The front of a transformer's case needs a label for its ratings: ratio, class, burden and voltage. It goes into a shallow recess in grey polycarbonate, 42.5 mm wide, 12.5 mm high and 0.3 mm deep, with corners rounded to 0.85 mm. Operators place it by hand, so it needs some play all round.

It must lie below the case's surface, so that a passing bar or glove doesn't catch its edge, and its corners mustn't peel. It stays readable for the life of the switchboard, indoors at up to about 60 °C. The text is printed later, so leave the face plain. We use 50,000 a year.

Self-adhesive polyester film suits a printed face that must last at 60 °C, and it sticks to polycarbonate without screws or heat. At 0.1 mm thick it lies 0.2 mm below the case's surface, so nothing catches its edge.

The label measures 42 x 12 mm, which leaves 0.25 mm of play on every side for placing it by hand. Its corners are rounded to 0.6 mm. They follow the recess, and they peel less readily than sharp ones.

It is cut on a steel-rule die, which makes the rounded outline in one stroke. The face stays blank for printing.

The model, in OpenSCAD:

```openscad
// Rating label.

$fn = 96;

LABEL_T = 0.1;
LABEL_R = 0.6;
RATING_LABEL = [42, 12];

module rectangle_rounded(size, r) {
    offset(r = r)
        square([size[0] - 2 * r, size[1] - 2 * r], center = true);
}

linear_extrude(height = LABEL_T)
    rectangle_rounded(RATING_LABEL, LABEL_R);
```
